A rover's trailing arm ends in a block that joins its two rods and carries a motor-driven camera. The datum is the upper pivot, in the rods' mid-plane.

- Pivots at 0 and 20 mm below. The rods come from the front, and swing from 12° above level to 47° below. Their eyes are 8 mm thick and 13 mm high and reach 7 mm behind the pivots, with 3 mm bevels on their rear corners.
- Each turns on a 6 mm sleeve, 10.15 mm long, clamped by an M4 × 20 bolt from the right.
- Camera axis: crosswise, 7 mm behind and 32 mm below the datum. The camera's bracket starts 23.2 mm to the left.
- Its gearmotor is 12 × 30 mm, with a 5 mm boss and two M2 threads 9 mm apart. The spindle's flanged bush is 10 × 13 × 5 mm, of which 4 mm sit in the block.
- A 2 mm stop pin stands 14 mm ahead of that axis and 5 mm below it.
- A motor cover on the right, held by one M2.5 screw, reaches 39.6 mm down and mustn't touch the ground.
- Knocks of 18 N. One a year.

The block is milled from 6061-T6 bar, 25 × 30 × 48 mm. Its sole lies 40 mm below the datum, so metal meets the ground 0.4 mm before the cover does.

A 10.2 mm slot takes both rod eyes. It is open in front, above and below, because the rods swing both ways, and leaves a 4.5 mm back. The right cheek is only 2.9 mm thick: it gives by the 0.05 mm that the bolts need to clamp the sleeves. The left one is 16.9 mm, and each bolt has 6.9 mm of thread in it.

The motor lies crosswise in a 12.2 mm bore from the right, with 1.9 mm of metal behind it. There is as much below it in the cheeks, but none across the slot: there the motor lies bare, 2 mm above the sole, and the lower eye passes it by 0.26 mm. The spindle's bush seat comes from the left. A 1.5 mm wall between them centres the motor's boss and takes its two screws.

All bores are made before the slot is cut, while the block is still stiff.

The model, in build123d:

```python
"""Head. x points forward, y left and z up; the upper pivot is at x = z = 0, and the rods' mid-plane, where the brief has its datum, at y = -52."""

from collections import namedtuple
from build123d import *

LEAD = 0.3  # lead-in on shaft ends and bores
SLIP = 0.02  # locating fit
PITCH = {2: 0.4, 2.5: 0.45, 3: 0.5, 4: 0.7, 5: 0.8, 6: 1, 8: 1.25}
CLEAR = {2: 2.2, 2.5: 2.9, 3: 3.4, 4: 4.5, 5: 5.5, 6: 6.6, 8: 9}
CORE = {2: 1.6, 2.5: 2.05, 3: 2.5, 4: 3.3, 5: 4.2, 6: 5, 8: 6.8}
ROD_Y = -52
ROD_GAP = 20
FORK_W = 10.2
PIVOT_HOLE = 4.1
FORK_Y = (ROD_Y - FORK_W / 2, ROD_Y + FORK_W / 2)
HEAD_X, HEAD_Y, HEAD_Z, HEAD_R, HEAD_BACK = (-15, 10), (-60, -30), (-40, 8), 4, -10.5
SWIVEL_X, SWIVEL_Z, SWIVEL_MOTOR_Y = -7, -32, -40
MICRO_D = 12
MICRO_BOSS = (5, 1)
MICRO_PCD = 9
MICRO_WALL = 1.5
SWIVEL_BUSH_D = 13
STOP_PIN_D, STOP_PIN_L = 2, 10  # spring pins, ISO 8752
SWIVEL_STOP, SWIVEL_STOP_OUT = (14, -5), 3.5  # the pin in the head, from the swivel axis
CAP_SCREW_X = -1
CAP_SCREW_Z = 11.5
X = Vector(1, 0, 0)
Y = Vector(0, 1, 0)
UP = (Align.CENTER, Align.CENTER, Align.MIN)
CUT = Mode.SUBTRACT
Drilling = namedtuple("Drilling", "at along d depth how blind sink")


def holes(places, along, d, depth, how="drill", blind=False, sink=0):
    """Holes of one size: drilled, flat-bottomed, reamed, bored or tapped. Fitting holes get a lead-in."""
    return [Drilling(Vector(at), along, d, depth, how, blind, sink or (d + 2 * LEAD) * (how in ("ream", "bore"))) for at in places]


def drill(drillings):
    for hole in drillings:
        with Locations(Plane(hole.at, z_dir=hole.along)):
            Cylinder(hole.d / 2, hole.depth, align=UP, mode=CUT)
            if hole.blind and hole.how == "tap":
                Cylinder(CORE[hole.d] / 2, hole.depth + 2 * PITCH[hole.d], align=UP, mode=CUT)
            if hole.blind and hole.how == "ream":
                Cylinder(hole.d / 2 - 0.1, hole.depth + 1, align=UP, mode=CUT)
            if hole.sink:
                Cone(hole.sink / 2, hole.d / 2, (hole.sink - hole.d) / 2, align=UP, mode=CUT)


def rounded_polygon(corners, plane):
    """A polygon from (u, v) or (u, v, corner radius)."""
    with BuildSketch(plane) as shape:
        Polygon(*[c[:2] for c in corners], align=None)
        for u, v, radius in (c for c in corners if len(c) > 2):
            fillet(shape.vertices().sort_by_distance((u, v, 0))[0], radius)
    return shape.sketch


def across(y):
    """The plane at y on which x and z read as they are; it faces the right side."""
    return Plane.XZ.offset(-y)


def micro_screws(face):
    """The small gearmotor's two screws; face is the plane that their heads lie on."""
    return [face.from_local_coords((0, side * MICRO_PCD / 2)) for side in (-1, 1)]


def micro_wall_holes(face):
    return holes([face.origin], -face.z_dir, MICRO_BOSS[0] + SLIP, MICRO_WALL, "ream") + holes(micro_screws(face), -face.z_dir, CLEAR[2], MICRO_WALL)


PIVOT_THREAD_L = 22.5
SWIVEL_WALL = Plane((SWIVEL_X, SWIVEL_MOTOR_Y + MICRO_WALL, SWIVEL_Z), X, Y)
SWIVEL_STOP_AT = Vector(SWIVEL_X + SWIVEL_STOP[0], HEAD_Y[1], SWIVEL_Z + SWIVEL_STOP[1])
HEAD_PIVOTS = [(0, HEAD_Y[0], z) for z in (0, -ROD_GAP)]
HEAD_HOLES = (holes(HEAD_PIVOTS, Y, PIVOT_HOLE, FORK_Y[0] - HEAD_Y[0]) + holes(HEAD_PIVOTS, Y, 4, PIVOT_THREAD_L, "tap", True)
              + holes([(SWIVEL_X, HEAD_Y[0], SWIVEL_Z)], Y, MICRO_D + 0.2, SWIVEL_MOTOR_Y - HEAD_Y[0], "flat", True)
              + holes([(SWIVEL_X, HEAD_Y[1], SWIVEL_Z)], -Y, SWIVEL_BUSH_D, HEAD_Y[1] - SWIVEL_WALL.origin.Y, "bore", True) + micro_wall_holes(SWIVEL_WALL)
              + holes([SWIVEL_STOP_AT], -Y, STOP_PIN_D, STOP_PIN_L - SWIVEL_STOP_OUT, "ream", True)
              + holes([(SWIVEL_X + CAP_SCREW_X, HEAD_Y[0], SWIVEL_Z + CAP_SCREW_Z)], Y, 2.5, FORK_Y[0] - HEAD_Y[0] + 0.2, "tap", True))


def head_outline():
    return rounded_polygon([(x, z, HEAD_R) for x, z in zip((HEAD_X[0], HEAD_X[1], HEAD_X[1], HEAD_X[0]), (HEAD_Z[0], HEAD_Z[0], HEAD_Z[1], HEAD_Z[1]))], across(HEAD_Y[0]))


def head_fork():
    (right, left), (low, high) = FORK_Y, (HEAD_Z[0] - FORK_W, HEAD_Z[1] + FORK_W)
    return rounded_polygon([(right, low), (left, low), (left, high), (right, high)], Plane.YZ.offset(HEAD_BACK))


with BuildPart() as head:
    extrude(head_outline(), HEAD_Y[1] - HEAD_Y[0], dir=Y)
    extrude(head_fork(), HEAD_X[1] - HEAD_BACK, dir=X, mode=CUT)
    drill(HEAD_HOLES)

result = head.part
```
